This part is the frame of a small four-wheeled classroom robot. It holds four gearmotors and carries the user's boards. Datum: the middle of its top face, x forward, y left, 44 mm above the floor.

- Gearmotor axles at x ±57.5, 14 mm down; mounting faces at y ±47.5, cases inboard.
- Each case: ±11.3 mm high about the axle; two M3 screws at x ±36.9, 8.75 mm above and below the axle; a 7.7 mm collar on the axle and a 4 mm pip at x ±46.25, both up to 1.5 mm proud.
- Nuts at y ±26.3 to 28.7; free axle ends reach in to y ±19.6. The upper nuts and the axle ends need access from above.
- Wheels: 60 mm, from y ±53.3 outwards.
- Four 1.3 mm leads a side, with 2.54 mm plugs, come up near x = 0.
- Arduino Uno and M3 accessories on top.
- 0.5 kg payload, 50 N hand, frontal knocks.
- Within 280 × 185 mm, 15 mm floor clearance.
- 4,000 a year.

One sheet can be both frame and platform if the four mounting faces are flanges bent down from it. At 4,000 a year, laser cutting and bending need no mould, and a hole can be moved without new tooling.

I choose 1.5 mm aluminium 5052-H32, which bends at a 1.5 mm inside radius. With the hand on the middle, the 92 mm waist sees 25 N × 44 mm / 34.5 mm³ = 32 MPa before holes.

Each flange is 55 mm long and ends 27 mm under the top, 17 mm off the floor. Its 8.5 mm and 5 mm holes clear the collar and the pip. The upper screw hole starts only 0.65 mm from the bend, so it is drilled after bending. So are the two M3 holes in the top at x ±24.2, y 43.2, which end 1.2 mm from a bend, and the four 4 mm holes at x −36 and −53.8, y ±41.7, which end 2.3 mm from one; the usual least is two sheet thicknesses, 3 mm. The model still draws all these holes like the laser-cut ones, and doesn't yet mark them for drilling after bending.

The ends widen into arched bumpers that reach x = ±127, ahead of the wheels. Stepped windows open over the free axle ends, short slots over the upper nuts, and a 14 × 4.5 mm slot on each side passes the leads. These two slots have no grommets, and the square edges that the laser leaves would chafe the leads. So their rims are rounded by hand to 0.5 mm, top and bottom, which leaves 0.5 mm of straight wall between, and the rest of the deck is deburred by hand, before the motors go in.

CAD program (FreeCAD, mm):

```python
"""Deck."""

import math

import FreeCAD as App
import Part
from FreeCAD import Vector

WHEEL_R = 30
WHEELBASE = 115
DECK_TOP = 44
SHEET = 1.5
BEND_R = 1.5
WAIST_Y = 46
BUMPER_X = 127
BUMPER_BOW = (120.5, 46)
BUMPER_CHEEK = (104, 68.7)
BUMPER_BACK = (92.5, 63.5)
SHOULDER_Y = 49
SHOULDER_X = (78.5, 82.5)
CORNER_R = 1
TAB_WIDTH = 27
TAB_Y = 73.5
TAB_R = 4
FLANGE_X = (19, 74)
FLANGE_DEPTH = 27
FLANGE_R = 3
AXLE_HOLE = 8.5
PIP_HOLE = 5
M3_CLEAR = 3.2
BUMPER_SLOT_X = 115.7
BUMPER_SLOT_LENGTH = 64
SLANT_SLOT = ((114.3, 37.3), (99.6, 62.8))
SLOT_WIDTH = 3.2
BIG_HOLE_X = 97.7
BIG_HOLE = 19
WINDOW = (20, 10)
WINDOW_Y = 23.6
WINDOW_STEP = (6, 4)
NUT_SLOT = (12, 3)
NUT_SLOT_AT = (37, 27.5)
WIRE_SLOT = (14, 4.5)
WIRE_SLOT_Y = 47.3
WIRE_SLOT_EDGE_R = 0.5  # rounded by hand, top and bottom, to spare the leads; all other edges are only deburred
SWITCH_SLOT = (8.5, 4.5)
SWITCH_SLOT_AT = (-18, 15.2)
WINDOW_R = 0.4
FOURFOLD_HOLES = {M3_CLEAR: [(109, 58.3), (116, 46.5), (123.8, 6.9), (98.7, 49.2), (6.8, 69)]}
LEFT_RIGHT_HOLES = {M3_CLEAR: [(0, 55.7), (84, 44), (-84.4, 41.7), (-85, 4.7)], 4: [(-53.8, 41.7), (-36, 41.7)], 4.2: [(-106.3, 31.5), (-26, 31.5)]}
FORE_AFT_HOLES = {M3_CLEAR: [(43.8, 17.2), (43.8, -20), (81.6, 17.2), (81.6, -20), (24.4, -13.6), (24.2, 43.2)], 3.8: [(26, 0), (57.5, 0)]}
SINGLE_HOLES = {M3_CLEAR: [(-31, 14.3), (26.2, 14.3), (26.5, -8.6), (12.2, -43.3)], 3.8: [(3.3, 0)]}
UNO_FIRST_HOLE = (19.6, -23.8)
UNO_PATTERN = [(0, 0), (1.3, 48.3), (-50.8, 15.2), (-50.8, 43.2)]  # Arduino Uno mounting holes
FLANGE_Y = WAIST_Y + BEND_R
MOUNT_X = 20.6
MOUNT_PITCH = 17.5
MODULE = 0.5
PINION_TEETH, WHEEL_TEETH = 15, 30
GEAR_CENTRES = MODULE * (PINION_TEETH + WHEEL_TEETH) / 2


def mirrored(points, along=True, across=True):
    """The points with their images in the deck's two middle planes."""
    return sorted({(sx * x, sy * y) for x, y in points for sx in ((1, -1) if along else (1,)) for sy in ((1, -1) if across else (1,))})


def fourfold(shapes):
    """The shapes with their images in the deck's two middle planes."""
    pairs = shapes + [s.mirror(Vector(0, 0, 0), Vector(1, 0, 0)) for s in shapes]
    return pairs + [s.mirror(Vector(0, 0, 0), Vector(0, 1, 0)) for s in pairs]


def deck_holes():
    """(diameter, x, y) of every round hole in the deck's top."""
    holes = [(M3_CLEAR, UNO_FIRST_HOLE[0] + x, UNO_FIRST_HOLE[1] + y) for x, y in UNO_PATTERN]
    for table, along, across in ((FOURFOLD_HOLES, True, True), (LEFT_RIGHT_HOLES, False, True), (FORE_AFT_HOLES, True, False), (SINGLE_HOLES, False, False), ({BIG_HOLE: [(BIG_HOLE_X, 0)]}, True, False)):
        holes += [(d, x, y) for d, points in table.items() for x, y in mirrored(points, along, across)]
    return holes


def tangent_arc(start, end, tangent):
    """An arc between two points that leaves the first along a unit tangent."""
    start, end = Vector(*start), Vector(*end)
    chord = end - start
    half = tangent.getAngle(chord) / 2
    towards_middle = (tangent + chord / chord.Length).normalize()
    middle = start + towards_middle * (chord.Length / (2 * math.cos(half)))
    return Part.Arc(start, middle, end).toShape()


def fillet_polyline(points, radii):
    """The edges of an open polyline with a radius at each inner corner."""
    points = [Vector(*p) for p in points]
    edges = []
    start = points[0]
    for before, corner, after, radius in zip(points, points[1:], points[2:], radii):
        back = (before - corner).normalize()
        ahead = (after - corner).normalize()
        half = back.getAngle(ahead) / 2
        setback = radius / math.tan(half)
        middle = corner + (back + ahead).normalize() * (radius / math.sin(half) - radius)
        first, last = corner + back * setback, corner + ahead * setback
        edges += [Part.LineSegment(start, first).toShape(), Part.Arc(first, middle, last).toShape()]
        start = last
    edges.append(Part.LineSegment(start, points[-1]).toShape())
    return edges


def slot(start, end, width):
    """A cutter for a round-ended slot between two arc centres."""
    start, end = Vector(*start), Vector(*end)
    along = (end - start).normalize() * (width / 2)
    across = Vector(-along.y, along.x, 0)
    wire = Part.Wire([
        Part.LineSegment(start - across, end - across).toShape(),
        Part.Arc(end - across, end + along, end + across).toShape(),
        Part.LineSegment(end + across, start + across).toShape(),
        Part.Arc(start + across, start - along, start - across).toShape(),
    ])
    return Part.Face(wire).extrude(Vector(0, 0, -SHEET))


def block(size, at):
    """A sheet-thick block centred on a point of the deck's top."""
    return Part.makeBox(size[0], size[1], SHEET, Vector(at[0] - size[0] / 2, at[1] - size[1] / 2, -SHEET))


def round_corners(shape):
    """The cutter with its upright edges rounded."""
    return shape.makeFillet(WINDOW_R, [e for e in shape.Edges if e.BoundBox.ZLength > SHEET / 2])


def deck_top():
    """The flat top with its bumpers, side tabs and openings."""
    bow = tangent_arc((BUMPER_X, 0), BUMPER_BOW, Vector(0, 1, 0))
    cheek = tangent_arc(BUMPER_BOW, BUMPER_CHEEK, bow.tangentAt(bow.LastParameter))
    back = tangent_arc(BUMPER_CHEEK, BUMPER_BACK, cheek.tangentAt(cheek.LastParameter))
    side = fillet_polyline([BUMPER_BACK, (BUMPER_BACK[0], SHOULDER_Y), (SHOULDER_X[1], SHOULDER_Y), (SHOULDER_X[0], WAIST_Y), (TAB_WIDTH / 2, WAIST_Y), (TAB_WIDTH / 2, TAB_Y), (0, TAB_Y)],
                           [CORNER_R, TAB_R, TAB_R, CORNER_R, TAB_R])
    outline = fourfold([cheek, back] + side)
    for end in (1, -1):
        outline.append(Part.Arc(Vector(end * BUMPER_BOW[0], -BUMPER_BOW[1], 0), Vector(end * BUMPER_X, 0, 0), Vector(end * BUMPER_BOW[0], BUMPER_BOW[1], 0)).toShape())
    top = Part.Face(Part.Wire(Part.sortEdges(outline)[0])).extrude(Vector(0, 0, -SHEET))

    window = block(WINDOW, (WHEELBASE / 2, WINDOW_Y))
    step = block(WINDOW_STEP, (WHEELBASE / 2, WINDOW_Y - (WINDOW[1] + WINDOW_STEP[1]) / 2))
    openings = fourfold([
        slot(*SLANT_SLOT, SLOT_WIDTH),
        round_corners(window.fuse(step).removeSplitter()),
        round_corners(block(NUT_SLOT, NUT_SLOT_AT)),
    ])
    reach = (BUMPER_SLOT_LENGTH - SLOT_WIDTH) / 2
    openings += [slot((x, -reach), (x, reach), SLOT_WIDTH) for x in (-BUMPER_SLOT_X, BUMPER_SLOT_X)]
    openings += [round_corners(block(WIRE_SLOT, at)) for at in mirrored([(0, WIRE_SLOT_Y)])]
    openings.append(round_corners(block(SWITCH_SLOT, SWITCH_SLOT_AT)))
    openings += [Part.makeCylinder(d / 2, SHEET, Vector(x, y, -SHEET)) for d, x, y in deck_holes()]
    return top.cut(openings)


def flange_holes():
    """(diameter, x, depth under the deck's top) of a front flange's holes, to suit a TT gearbox."""
    x, depth = WHEELBASE / 2, DECK_TOP - WHEEL_R
    return [(AXLE_HOLE, x, depth), (PIP_HOLE, x - GEAR_CENTRES, depth), *((M3_CLEAR, x - MOUNT_X, depth + side * MOUNT_PITCH / 2) for side in (-1, 1))]


outside = BEND_R + SHEET


def bend_point(radius, angle):
    """A point of the bend's section, by its angle above the horizontal."""
    a = math.radians(angle)
    return Vector(FLANGE_X[0], WAIST_Y + radius * math.cos(a), -outside + radius * math.sin(a))


outer_foot = Vector(FLANGE_X[0], FLANGE_Y + SHEET, -FLANGE_DEPTH)
inner_foot = Vector(FLANGE_X[0], FLANGE_Y, -FLANGE_DEPTH)
section = Part.Wire([
    Part.Arc(bend_point(outside, 90), bend_point(outside, 45), bend_point(outside, 0)).toShape(),
    Part.LineSegment(bend_point(outside, 0), outer_foot).toShape(),
    Part.LineSegment(outer_foot, inner_foot).toShape(),
    Part.LineSegment(inner_foot, bend_point(BEND_R, 0)).toShape(),
    Part.Arc(bend_point(BEND_R, 0), bend_point(BEND_R, 45), bend_point(BEND_R, 90)).toShape(),
    Part.LineSegment(bend_point(BEND_R, 90), bend_point(outside, 90)).toShape(),
])
flange = Part.Face(section).extrude(Vector(FLANGE_X[1] - FLANGE_X[0], 0, 0))
flange = flange.makeFillet(FLANGE_R, [e for e in flange.Edges if abs(e.CenterOfMass.z + FLANGE_DEPTH) < 0.01 and e.Length < 2 * SHEET])
flange = flange.cut([Part.makeCylinder(d / 2, SHEET, Vector(x, FLANGE_Y, -depth), Vector(0, 1, 0)) for d, x, depth in flange_holes()])

deck = deck_top().multiFuse(fourfold([flange])).removeSplitter()
# The rims of the two wire slots
level = [e for e in deck.Edges if e.BoundBox.ZLength < SHEET / 2]
deck = deck.makeFillet(WIRE_SLOT_EDGE_R, [e for e in level if abs(e.CenterOfMass.x) < WIRE_SLOT[0] / 2 + WINDOW_R and abs(abs(e.CenterOfMass.y) - WIRE_SLOT_Y) < WIRE_SLOT[1] / 2 + WINDOW_R])

result = deck
Part.show(result)
```
